A robot arm stands on a turntable disc that a hobby servo turns through 180 degrees. The hub joins the disc to the bearing that centres it. Heights are from the bearing's lower face.

- Bearing 6805: bore 25 mm, 7 mm high. Its inner ring is 28.8 mm across outside.
- A fixed ring holds the bearing's outer race. It rises to 9 mm, with a 34 mm opening.
- The disc's underside lies at 12.46 mm.
- Below the bearing, a flat cap lies against the inner ring, and under it the servo's horn has four M3 threads on a 14 mm circle. Screws come down from the disc.
- The horn has no centre screw and floats on the servo's spline, which so takes torque alone. The horn's centre must stay open for 6 mm.
- When the arm is stretched out, the disc pulls upward on the bearing with about 40 N.
- Six are needed a year.

The hub has to run true in the bearing, pass torque from horn to disc, and pass the disc's lift to the bearing. I turn it from 6061 bar, with journal, shoulder and bore in one holding so that they share one axis.

The 25 mm journal fills the bearing's bore. Above it a 28.5 mm shoulder sits on the inner ring: inside that ring's 28.8 mm, so it can't rub on the outer race, and 2.75 mm clear of the fixed ring.

The journal stops 0.2 mm short of the bearing's lower face. The screws therefore pull the cap against the ring and not against the hub, and the ring is truly clamped. It is this clamp that takes the 40 N of lift.

Four 3.4 mm holes on the 14 mm circle let the screws through, and a 6 mm bore keeps the centre open. A 0.5 mm chamfer leads the journal in.

The model, in CadQuery:

```python
"""Turntable hub. Stands in the centre bearing's inner ring and carries the lower disc."""

import cadquery as cq

DECK_Z = 181
M3_CLEAR = 3.4
HORN_WAY = 6
HOUSING_H = 24.5
LID_T = 3.04
LID_Z, DISC_Z = DECK_Z + HOUSING_H, DECK_Z + 40
LID_TOP = LID_Z + LID_T
CENTRE_BORE = 25
CENTRE_W = 7
CENTRE_SHOULDER = 28.5
CLAMP_GAP = 0.2
HORN_PCD = 14  # standard servo with an aluminium horn

r, shoulder, top = CENTRE_BORE / 2, CENTRE_SHOULDER / 2, DISC_Z - LID_TOP

hub = (
    cq.Workplane("XZ")
    .polyline([
        (0, CLAMP_GAP),
        (r - 0.5, CLAMP_GAP),
        (r, CLAMP_GAP + 0.5),
        (r, CENTRE_W),
        (shoulder, CENTRE_W),
        (shoulder, top),
        (0, top),
    ])
    .close()
    .revolve(360, (0, 0, 0), (0, 1, 0))
)

hub = (
    hub.faces(">Z")
    .workplane(origin=(0, 0, top))
    .hole(HORN_WAY)  # keeps the horn's centre open
    .polarArray(HORN_PCD / 2, 0, 360, 4)
    .hole(M3_CLEAR)
)

result = hub
```
